Body of a lidar scanner slung under a drone; 200 a year, rainproof, light. Datum: top face, on the midline; x right, y back, z up.

- Top: hangs by M3 screws at (±31.5,-26), (±31.5,16); mast threads M3 at (0,-42), (±31.5,-42), plugged by countersunk M3x6 screws while no mast is on.
- Neck unit: centre (0,-53,-86.5), pointing forward, 30° down. Barrel 43.94 mm with an O-ring 3 mm behind its 57 mm flange; four M2.5 on a 51 mm circle.
- Open back at y 42.6: cover on M3 at (±29,-5), (±49,-59), (±27,-114).
- Sockets: 9.1 mm holes at (-28.5,-50,-18), (54,0,-70); M10x0.75 at (28,-50,-15.5); M12x0.75 at (-54,18,-32).
- Cameras: 14 mm holes at (±41,19,-105), facing down and outward.
- Front: 27 x 14 aerial at (0,-50,-16.5), and a 27 x 4 lamp.

A knob beside the left flank starts at x -56.9. The neck carries a 0.8 kg lidar 71 mm out. Landings reach 5 g. All screws are set in threadlocker.

Milled from solid, a body of 108 x 112 x 120 mm would start as a 3.9 kg block and leave most of it as chips. Investment casting in A356 gives thin walls and sloping faces at once, and leaves the seats and holes to be machined.

The walls are 2 mm. Around the neck the wall is 6 mm, since it holds the M2.5 threads and the O-ring's bore. That bore is 44 mm, with a 0.7 mm chamfer that eases the ring in. The lidar pulls on it with 0.8 × 9.81 × 5 × 71 mm = 2.8 N m in a hard landing.

Under the top run three ribs, 8 mm wide, which give the M3 threads their length and spread the hanging load. Ribs 7 mm wide along the walls take the back cover's screws. The back face and neck seat are milled after casting, because both must seal. The threads in the top and around the neck break through to the inside: there the threadlocker on screws and plugs keeps the rain out, so none of these holes may stay empty.

Aerial and lamp lie in shallow recesses. At 54 mm from centre the flank clears the knob. The flanks are fluted 0.5 mm deep.

The model, in CadQuery:

```python
"""Scanner housing. Its top face, the brief's datum, lies at z 210 here; x and y are as in the brief."""

from math import atan2, cos, degrees, hypot, radians, sin
import cadquery as cq

RIGHT, BACK, FRONT, LEFT = (1, 0, 0), (0, 1, 0), (0, -1, 0), (-1, 0, 0)
SIDES = (1, -1)
FAR = 700


def both(points):
    """Each point and its mirror image in x."""
    return [(side * p[0], *p[1:]) for p in points for side in SIDES]


def facing(at, way, across=None):
    return cq.Plane(at, across, way)


M3, M3_PITCH, M3_SINK = 3, 0.5, 6.8
SCANNER_TOP = 210
SHOE_SCREWS = both([(31.5, -26), (31.5, 16)])
SCANNER_HALF_W = 54
SCANNER_BACK_Y = 42.6
SCANNER_FACE_Y = -50
SCANNER_BOTTOM = 90
SCANNER_WALL = 2
NECK_DIP = 30
NECK_AT = (0, -53, 123.5)
NECK_WAY = (0, -cos(radians(NECK_DIP)), -sin(radians(NECK_DIP)))
NECK = facing(NECK_AT, NECK_WAY, RIGHT)
SCANNER_FACETS = [((0, 0, SCANNER_TOP), (0, 0, 1)), ((0, 0, SCANNER_BOTTOM), (0, 0, -1)), ((SCANNER_HALF_W, 0, 0), (1, 0, 0)),
                  ((28, 0, SCANNER_BOTTOM), (30, 0, -26)), (NECK_AT, NECK_WAY), ((SCANNER_HALF_W, -52, 144), (0.7, *NECK_WAY[1:])),
                  ((SCANNER_HALF_W, -52, 144), (0.82, -1, 0.54)), ((0, SCANNER_FACE_Y, 182), (0, -1, 0.68))]
SCANNER_BLOCK_HALF_W, FLUTE_PITCH, FLUTE_W = 42, 8, 1.2
FLUTED_PANEL = [(38, 124), (38, 205), (-13, 205), (-46, 144), (-35, 124)]
FISHEYES = [facing((side * 41, 19, 105), (side * 30, 0, -26), BACK) for side in SIDES]
DATA_SOCKET, POWER_SOCKET = facing((-28.5, SCANNER_FACE_Y, 192), FRONT, RIGHT), facing((SCANNER_HALF_W, 0, 140), RIGHT, BACK)
USB_SOCKET, SCAN_KEY = facing((28, SCANNER_FACE_Y, 194.5), FRONT, RIGHT), facing((-SCANNER_HALF_W, 18, 178), LEFT, BACK)
USB_THREAD, KEY_THREAD, LEAD_HOLE_D, RECESS = 10, 12, 4, 0.5
WIFI_PANEL, WIFI_SIZE = facing((0, SCANNER_FACE_Y + RECESS, 193.5), FRONT, RIGHT), (28, 15)
STATUS_FACE = facing(*SCANNER_FACETS[-1], RIGHT)
STATUS_LAMP, STATUS_SIZE = facing(STATUS_FACE.toWorldCoords((0, -6.3, -RECESS)), STATUS_FACE.zDir, RIGHT), (28, 5)
MAST_SCREWS, TOP_RIB_W, TOP_RIB_H = [(0, -42), *both([(SHOE_SCREWS[0][0], -42)])], 8, 7
BACK_SCREWS, BACK_RIB_W = both([(29, 205), (49, 151), (27, 96)]), 7
BACK_RIB_WAYS = both([(0, 1), (1, 0), (0.1, -1)])  # from each screw to its wall
NECK_WALL, NECK_LEAD_IN = 6, 0.7
SCANNER_HOLES = [(USB_SOCKET, USB_THREAD, 3), (SCAN_KEY, KEY_THREAD, 3),
                 *[(at, LEAD_HOLE_D, 4) for at in (WIFI_PANEL, STATUS_LAMP)],
                 *[(at, 14, 4) for at in FISHEYES],
                 *[(at, 9.1, 4) for at in (DATA_SOCKET, POWER_SOCKET)]]
NECK_R = 22


def beyond(at, way, offset=0):
    """All the space in front of a plane."""
    return cq.Workplane(facing(at, way)).workplane(offset=offset).rect(6 * FAR, 6 * FAR).extrude(3 * FAR)


def facetted(facets, inset=0, edge=0):
    """The solid behind flat faces (point, outward normal), with its edges rounded."""
    solid = cq.Workplane("XY").box(2 * FAR, 2 * FAR, 2 * FAR)
    for at, out in facets:
        for side in SIDES if out[0] else (1,):
            solid = solid.cut(beyond((side * at[0], *at[1:]), (side * out[0], *out[1:]), -inset))
    if edge:
        solid = solid.edges().filter(lambda e: max(map(abs, e.Center().toTuple())) < FAR - 1).fillet(edge)
    return solid


def scanner_skin(inset=0, edge=0):
    front_block = [((0, 0, SCANNER_TOP - 0.5), (0, 0, 1)), ((SCANNER_BLOCK_HALF_W, 0, 0), (1, 0, 0)), ((0, SCANNER_FACE_Y, 0), (0, -1, 0)),
                   ((0, 0, 150), (0, 0, -1)), ((0, 0, 0), (0, 1, 0))]
    return facetted(SCANNER_FACETS, inset, edge).union(facetted(front_block, inset, edge))


def scanner_room():
    room = scanner_skin(SCANNER_WALL).cut(beyond(NECK_AT, NECK_WAY, -NECK_WALL))
    top_ribs = (
        cq.Workplane("XY", origin=(0, 0, SCANNER_TOP - TOP_RIB_H))
        .pushPoints([(x, 0) for x, y in MAST_SCREWS])
        .rect(TOP_RIB_W, 2 * FAR)
        .extrude(FAR)
    )
    room = room.cut(top_ribs)
    # Ribs along the walls take the back plate's screws.
    for (x, z), (dx, dz) in zip(BACK_SCREWS, BACK_RIB_WAYS):
        rib = (
            cq.Workplane("XZ", origin=(x + 5 * dx, SCANNER_BACK_Y, z + 5 * dz))
            .slot2D(10 * hypot(dx, dz) + BACK_RIB_W, BACK_RIB_W, degrees(atan2(dz, dx)))
            .extrude(120)
        )
        room = room.cut(rib)
    return room


def fluting(side):
    """The grooves in one side wall, with a rim round them and a ring round the wall's fitting."""
    x, depth = side * SCANNER_HALF_W, -side * 0.5

    def outline(corner, grow=0):
        sketch = cq.Workplane("YZ", origin=(x, 0, 0)).polyline(FLUTED_PANEL).close()
        if grow:
            sketch = sketch.offset2D(grow, "intersection")
        return sketch.extrude(depth).edges("|X").fillet(corner)

    def disc(r):
        centre = (SCAN_KEY if side < 0 else POWER_SOCKET).origin
        return cq.Workplane("YZ", origin=centre).circle(r).extrude(depth)

    flutes = (
        cq.Workplane("YZ", origin=(x, 0, 165))
        .transformed(rotate=(0, 0, 55))
        .rarray(1, FLUTE_PITCH, 1, 13)
        .rect(200, FLUTE_W)
        .extrude(depth)
    )
    rim = outline(6, FLUTE_W / 2).cut(outline(4, -FLUTE_W / 2))
    return flutes.intersect(outline(5)).union(rim).union(disc(8.7)).cut(disc(7.5))


housing = scanner_skin(edge=2).cut(scanner_room()).cut(beyond((0, SCANNER_BACK_Y, 0), BACK))
for side in SIDES:
    housing = housing.cut(fluting(side))

housing = housing.cut(cq.Workplane(WIFI_PANEL).rect(*WIFI_SIZE).extrude(RECESS).edges("|Y").fillet(1.5))
lamp = cq.Workplane("XY").rect(*STATUS_SIZE).extrude(-1).edges("|Z").fillet(2.4).faces(">Z").val()
housing = housing.cut(cq.Solid.extrudeLinear(lamp.moved(STATUS_LAMP.location), cq.Vector(0, -2 * RECESS, 0)))

# Neck
housing = housing.copyWorkplane(cq.Workplane(NECK)).cskHole(2 * NECK_R, 2 * (NECK_R + NECK_LEAD_IN), 90, NECK_WALL + 1)
housing = housing.copyWorkplane(cq.Workplane(NECK)).polarArray(25.5, 45, 360, 4).hole(2.5, NECK_WALL)

# Blind tapped holes for the back plate
pilot_r, thread = (M3 - M3_PITCH) / 2, 7
drilled = thread + 2 * M3_PITCH
tapped = (
    cq.Workplane("XY")
    .polyline([(0, 0), (M3 / 2, 0), (M3 / 2, -thread), (pilot_r, -thread), (pilot_r, -drilled), (0, -drilled - 0.6 * pilot_r)])
    .close()
    .revolve(360, (0, 0, 0), (0, 1, 0))
)
for x, z in BACK_SCREWS:
    housing = housing.cut(tapped.translate((x, SCANNER_BACK_Y, z)))

# Top holes
housing = housing.copyWorkplane(cq.Workplane("XY", origin=(0, 0, SCANNER_TOP))).pushPoints(SHOE_SCREWS).hole(M3, 9)
housing = (
    housing.copyWorkplane(cq.Workplane("XY", origin=(0, 0, SCANNER_TOP - 0.5)))
    .pushPoints(MAST_SCREWS)
    .cskHole(M3, M3_SINK, 90, 8.5)
)

for plane, d, depth in SCANNER_HOLES:
    housing = housing.copyWorkplane(cq.Workplane(plane)).hole(d, depth)

result = housing
```
